Engine power enters a helicopter's gearbox through this gear shaft: 348 N·m at 6,040 rpm. Along its axis it must drive a spur wheel of 60 teeth, module 3, 47 mm wide from x = 208 to 255, at half its own speed; it runs in two taper bearings of 35 × 62 × 18 mm at x = 189 to 207 and 256 to 274, and passes a 35 mm lip seal at x = 289 to 296. Outside the case a freewheel from x = 299 to 339 slides on by an internal involute spline of module 1.5 with 20 teeth and 25° flanks and must be able to float a little along it; the gear runs in sprayed oil, and 24 are needed a year.

Half speed means 30 teeth on a 90 mm pitch circle. The tooth force is 348 / 0.045 = 7.7 kN, which bends the full 47 mm width with about 150 MPa. The pitch line runs at 28 m/s, where small tooth errors add shocks, so I use all the width there is and case-harden 16MnCr5.

Gear and shaft are one piece, turned and then hobbed. Hardening warps it a little, so the bearing seats and the seal's track are ground afterwards. Shoulders of 46 mm on both sides of the teeth locate the bearings. The shaft runs on past the rear bearing to the seal. That bearing is pressed on from the seal's end, with 0.03 mm of grip on a seat of 35.03 mm; if the shaft kept that size all the way, the bearing would score the track that the seal runs on. So x = 275 to 294 measures 34.9 mm, which the bearing passes freely and the seal still fits. A taper 1 mm long then leads the bearing onto its seat.

Outside the case the shaft drops to 26 mm, just below the 26.25 mm spline root, so the hob can run out. This neck is the weakest place, at 101 MPa in shear. The spline is 33 mm across and 23 mm long at full diameter. It has no shoulder or screw, so the freewheel can float.

The part in CadQuery (millimetres):

```python
"""Input pinion. It is drawn along z: the brief's x is z here."""

import math
import cadquery as cq

SIDES = (-1, 1)  # the two flanks of a tooth
LEAD_IN = 0.5  # chamfer on turned ends and on the mouths of seats
CONE_GRIP = 0.03


def sin(degrees):
    return math.sin(math.radians(degrees))


def cos(degrees):
    return math.cos(math.radians(degrees))


def polar(r, angle):
    return r * cos(angle), r * sin(angle)


def eased(profile, size=LEAD_IN):
    """A half section (diameter, z), anticlockwise, as (radius, z) with its square outside corners chamfered."""
    points, out = [cq.Vector(d / 2, z) for d, z in profile], []
    for a, b, c in zip(points[-1:] + points, points, points[1:] + points[:1]):
        before, after = (b - a).normalized(), (c - b).normalized()
        if b.x > 0 and before.cross(after).z > 0.999 and min((b - a).Length, (c - b).Length) > 2.5 * size:
            out += [b - before * size, b + after * size]
        else:
            out.append(b)
    return [(p.x, p.y) for p in out]


def turned(profile, size=LEAD_IN):
    return cq.Workplane("XZ").polyline(eased(profile, size)).close().revolve(360, (0, 0), (0, 1))


SPLINE_M = 1.5
SPLINE_ANGLE = 25


def flank(module, teeth, r, pressure=20, play=0.0):
    """Half the angle that a tooth takes at radius r."""
    base = module * teeth / 2 * cos(pressure)
    involute = lambda a: math.degrees(math.tan(a) - a)
    return 90 / teeth - math.degrees(play / (module * teeth)) + involute(math.radians(pressure)) - involute(math.acos(min(base / r, 1)))


def tooth_gaps(module, teeth, z0, z1, pressure=20, play=0.0):
    """A ring from z0 to z1 that leaves a spur gear with a tooth on +x when it is cut away."""
    radii = [module * (teeth / 2 + k) for k in (-1.25, -0.6, 0, 0.5, 1)]
    half = [flank(module, teeth, r, pressure, play) for r in radii]
    ring = cq.Workplane("XY", origin=(0, 0, z0)).circle(module * teeth)
    for k in range(teeth):
        middle = 360 * k / teeth
        up, down = ([polar(r, middle + side * h) for r, h in zip(radii, half)] for side in SIDES)
        ring = ring.lineTo(*up[0]) if k else ring.moveTo(*up[0])
        ring = (
            ring.spline(up[1:], includeCurrent=True)
            .threePointArc(polar(radii[-1], middle), down[-1])
            .spline(down[-2::-1], includeCurrent=True)
        )
    return ring.close().extrude(z1 - z0)


TAPER_35 = (35, 62, 18)  # 32007
SEAT_35 = TAPER_35[0] + CONE_GRIP
SPUR_M = 3
INPUT_TEETH = 30
SPUR_PLAY = 0.15
SPUR_X = 208
SPUR_END = 256
TRANSFER_END = 296
INPUT_D = SPUR_M * (INPUT_TEETH + 2)

INPUT_BEARING_X, FREEWHEEL_X, FREEWHEEL_W = SPUR_X - 1 - TAPER_35[2], TRANSFER_END + 3, 40
INPUT_SPLINE_Z, INPUT_SPLINE_X, INPUT_END = 20, FREEWHEEL_X + 15, FREEWHEEL_X + FREEWHEEL_W - 2  # the freewheel floats on a greased spline
INPUT_SPLINE_D, INPUT_RELIEF_D = SPLINE_M * (INPUT_SPLINE_Z + 2), 26
SEAL_TRACK_D, REAR_SEAT_END = 34.9, SPUR_END + TAPER_35[2]  # the rear bearing passes the seal's track freely, and a taper leads it onto its seat
INPUT_PINION = [
    (0, INPUT_BEARING_X), (SEAT_35, INPUT_BEARING_X), (SEAT_35, SPUR_X - 1), (46, SPUR_X - 1), (46, SPUR_X),
    (INPUT_D, SPUR_X), (INPUT_D, SPUR_END - 1), (46, SPUR_END - 1), (46, SPUR_END),
    (SEAT_35, SPUR_END), (SEAT_35, REAR_SEAT_END), (SEAL_TRACK_D, REAR_SEAT_END + 1), (SEAL_TRACK_D, TRANSFER_END - 2),
    (INPUT_RELIEF_D, FREEWHEEL_X), (INPUT_RELIEF_D, INPUT_SPLINE_X - 3), (INPUT_SPLINE_D, INPUT_SPLINE_X),
    (INPUT_SPLINE_D, INPUT_END), (0, INPUT_END),
]

pinion = (
    turned(INPUT_PINION)
    .cut(tooth_gaps(SPUR_M, INPUT_TEETH, SPUR_X, SPUR_END - 1, play=SPUR_PLAY))
    .cut(tooth_gaps(SPLINE_M, INPUT_SPLINE_Z, INPUT_SPLINE_X - 3, INPUT_END, SPLINE_ANGLE))
)

result = pinion
```
